- Makes a slip ring's rotor turn with the scanner's head, without pushing it sideways: head and ring do not run quite true to each other.
- Rotor: round, 7.8 in diameter, 9 long, with leads coming out of its end. That end, on the axis, is the datum.
- Head: a clamp whose lower face lies 1.2 below the datum. It has a 12.4 bore crossed by a slot 17 × 5, both right through. From 1.8 above the datum a hub with a 15 bore covers the slot's ends.
- Three screw heads, 5.5 in diameter, hang from the clamp at radius 11.2, down to 4.2 below the datum.
- Ring and dog go in together from below. Rotor and dog pass through a 20 mm hole; the ring's body stays under it.
- Torque: only the ring's drag, at up to 30 turns a minute.
- Yearly need: 50.

The drag is tiny, so a printed PLA piece is strong enough, and loose fit matters more than stiffness. Two lugs form a bar 15.6 × 3.6, which has 0.7 of play all round in the slot. The 10.8 body has 0.8 in the bore. Run-out therefore can't wedge the ring sideways, at the price of about 5° of lost motion each way, which the leads don't notice. Off centre, one lug drives alone, about 7.6 mm out, so each 10 N mm of drag still pushes the rotor sideways with 1.3 N; the drag is tiny, and so is that push.

The rotor is round and offers nothing to grip, so the dog is glued on: an 8 mm seat, 5 deep, leaves 0.1 for glue. A 7 mm neck stops it on the rotor's end and lets the leads out. The dog rises 1 mm above that end, so the lugs reach 2.2 mm into the slot. They bear on 1.4 of it, between the 0.4 chamfers on their top and on the slot's mouth. It prints top down, seat upward, without support.

The part in build123d (millimetres):

```python
"""Drive dog. Sits on the slip ring's rotor, whose end is z = 0; its two lugs lie loosely in the hub clamp's slot"""

from build123d import *

LEAD_IN = 0.4
CLAMP_SLOT = (17, 5)
DOG_D, DOG_H, DOG_BORE, DOG_SEAT, DOG_NECK = 10.8, 6, 8, 5, 7
DOG_PLAY = 0.7  # all round in the clamp's slot, so that run-out can't wedge the slip ring sideways


def nearest(shapes, point):
    return shapes.sort_by_distance(point)[0]


def outline(corners):
    """A polygon from corners (x, y) or (x, y, radius)."""
    with BuildSketch() as shape:
        with BuildLine():
            Polyline(*[c[:2] for c in corners], close=True)
        make_face()
        for x, y, radius in (c for c in corners if len(c) == 3):
            fillet(nearest(shape.vertices(), (x, y, 0)), radius)
    face = shape.sketch.face()
    return face if face.normal_at().Z > 0 else -face


def turned(profile):
    """A solid of revolution about z, from corners (radius, z)."""
    with BuildPart() as body:
        with BuildSketch(Plane.XZ):
            add(outline(profile))
        revolve(axis=Axis.Z)
    return body.part


with BuildPart() as dog:
    with BuildSketch(Plane.XY.offset(-DOG_SEAT)):
        Circle(DOG_D / 2)
        Rectangle(*[size - 2 * DOG_PLAY for size in CLAMP_SLOT])
    extrude(amount=DOG_H)
    chamfer(dog.edges().group_by(Axis.Z)[-1], LEAD_IN)
    Hole(DOG_NECK / 2)
    add(turned([(0, 0), (DOG_BORE / 2, 0), (DOG_BORE / 2, LEAD_IN - DOG_SEAT), (DOG_BORE / 2 + LEAD_IN, -DOG_SEAT), (0, -DOG_SEAT)]), mode=Mode.SUBTRACT)

result = dog.part
```
